- When someone grips the stage, its thin side cover must not bend in onto the circuit boards behind it. This part backs the cover between its ends.
- Measured from the base's top face and the guide rail's side: the cover's inner face is 11 mm out and starts 1.5 up.
- Fixing point: one M3 thread in the base, 7.5 out.
- Sensor wires lie along the rail's foot, within 3 of the rail and 3.6 high.
- A moving flag passes overhead, its tip 13.8 above the base.
- Hand force: 50 N toward the rail.
- Indoor use, 0 to 50 °C in storage.
- 600 a year.

A 50 N push is best passed to the rail, which is stiff, so the stop reaches all the way from cover to rail. It is a small block milled from 6061-T6 bar, 11 wide, 10 long and 8.5 high, and anodised.

The flag sets the height. The head of an M3 screw adds 3, which makes 11.5 and leaves 2.3 under the flag's tip.

A tunnel of 4 x 4.5 at the foot clears the wires. Above it a face 10 long and 4 high still bears on the rail: 50/40 = 1.3 MPa. One screw is enough, as the block is trapped between rail and cover and cannot turn far.

CAD program (CadQuery, mm):

```python
"""Cover stop. It passes a hand's grip on the side cover to the rail, and so keeps the cover off the boards. The flag runs over it.

z = 0 is the base's underside, 5 below its top face, and y = 0 the middle of the rail, 30 in from its side; y runs out to the cover."""

import cadquery as cq

M3_CLEAR = 3.4
BASE_T = 5
RAIL_W = 60
BODY_Y = 43.5
SIDE_T = 2.5
TUNNEL_W = 4
SUPPORT_BOLT_Y = 37.5
STOP_L = 10
STOP_H = 8.5
STOP_TUNNEL_H = 4.5


def spacer(length, height, tunnel_height, bolts_x):
    """A block on the base between rail and side cover; the sensor wires pass through the tunnel at its foot."""
    inner, outer, top = RAIL_W / 2, BODY_Y - SIDE_T, BASE_T + height
    return (
        cq.Workplane("YZ")
        .polyline([
            (inner + TUNNEL_W, BASE_T),
            (outer, BASE_T),
            (outer, top),
            (inner, top),
            (inner, BASE_T + tunnel_height),
            (inner + TUNNEL_W, BASE_T + tunnel_height),
        ])
        .close()
        .extrude(length / 2, both=True)
        .faces(">Z")
        .workplane(origin=(0, 0, top))
        .pushPoints([(x, SUPPORT_BOLT_Y) for x in bolts_x])
        .hole(M3_CLEAR)
    )


result = spacer(STOP_L, STOP_H, STOP_TUNNEL_H, (0,))
```
